- Seats one of the two bearings of a track's drive shaft in a flat plate; one housing faces the other across the drive wheel.
- Bearing: self-aligning, sealed, 25 x 52 x 18 mm. Its outer ring must slide in and have at least 0.7 mm of axial float, as the thinner plate is welded into the track frame and the thicker one is bolted to it.
- The plates are 4 mm and 8 mm thick, with a 59.2 mm bore and two M5 threads opposite each other at 35.5 mm radius. The same housing must suit both.
- Radial load up to 4.9 kN. Side thrust from turning acts both ways along the shaft.
- Room: 15 mm from the plate toward the wheel, where a 40 mm hub turns close to the bearing; 12 mm on the side away from it.
- Wet and muddy. Needed: 800 a year.

The plates are too thin to seat an 18 mm bearing, so a turned ring carries it through them. I make it in S355, with a spigot of 59 mm and a 6 mm flange, 84 mm across, on the side away from the wheel.

The seat is 52.01 mm wide and 19.75 mm deep. The bearing lies 1 mm below the flange's face and keeps 0.75 mm of float before it meets a 2 mm lip. The lip's 46 mm opening clears the hub by 3 mm all round.

With the lips toward the wheel, each housing stops the shaft in one direction, and the thrust presses its flange on to the plate. The two M5 screws therefore only keep it in place, and 5.5 mm holes are enough.

On the thinner plate the radial load gives 4900 / (59 x 4) = 21 MPa at the bore.

Flange face and bearing seat are cut in one chucking, so they are square to each other.

The part in FreeCAD (millimetres):

```python
"""Drive housing. The flange's free face is z = 0, its face on the plate is z = 6, and the wheel lies toward +z."""

import FreeCAD as App
import Part
from FreeCAD import Vector

CLEAR = {3: 3.4, 4: 4.5, 5: 5.5, 6: 6.6, 8: 9, 10: 11}  # clearance holes; a hole at the thread's size is tapped
DRIVE_BEARING = (25, 52, 18)  # 22205 with spherical rollers, which bear the track's tension and align themselves in two separate plates
HOUSING_FLANGE = 6
HOUSING_LIP = 2
DRIVE_HOUSING = (84, 59, 46)
DRIVE_SCREW_R = 35.5
BEARING_SLIP, BEARING_FLOAT = 0.01, 0.75  # the outer rings slide in their H7 seats, and stand off the lips by more than the weldment strays
DRIVE_SUNK = 1


def half_section(points):
    """The half section (radius, z) of a round piece."""
    return Part.Face(Part.makePolygon(points + points[:1]))


def drill(piece, points, way, diameter, depth):
    """Holes that start at the points and run along a direction, in the piece."""
    return piece.cut([Part.makeCylinder(diameter / 2, depth, point, way) for point in points])


def stepped(steps, bores=(), edge=0.5):
    """A turned outline from steps (diameter, from, to) and bores, both listed along z; every outside corner has a lead-in."""
    points = [Vector(d / 2, 0, z) for d, *span in steps for z in span]
    points += [Vector(d / 2, 0, z) for d, *span in reversed(bores) for z in reversed(span)] or [Vector(0, 0, steps[-1][2]), Vector(0, 0, steps[0][1])]
    profile = []
    for before, corner, after in zip(points[-1:] + points, points, points[1:] + points[:1]):
        come, go = corner - before, after - corner
        if come.cross(go).y < 0 and corner.x > 0 and min(come.Length, go.Length) > 1.9 * edge:
            profile += [corner - come * (edge / come.Length), corner + go * (edge / go.Length)]
        else:
            profile.append(corner)
    return profile


def housing_profile(diameters, bearing, seat):
    (flange, spigot, lip), end = diameters, seat + HOUSING_LIP
    return stepped([(flange, 0, HOUSING_FLANGE), (spigot, HOUSING_FLANGE, end)], [(bearing[1] + BEARING_SLIP, 0, seat), (lip, seat, end)])


DRIVE_HOUSING_PROFILE = housing_profile(DRIVE_HOUSING, DRIVE_BEARING, DRIVE_SUNK + DRIVE_BEARING[2] + BEARING_FLOAT)
profile = DRIVE_HOUSING_PROFILE
radius = DRIVE_SCREW_R
hole = CLEAR[5]

housing = half_section(profile).revolve(Vector(0, 0, 0), Vector(0, 0, 1), 360)
housing = drill(housing, [Vector(way * radius, 0, 0) for way in (-1, 1)], Vector(0, 0, 1), hole, HOUSING_FLANGE)

result = housing
Part.show(result)
```
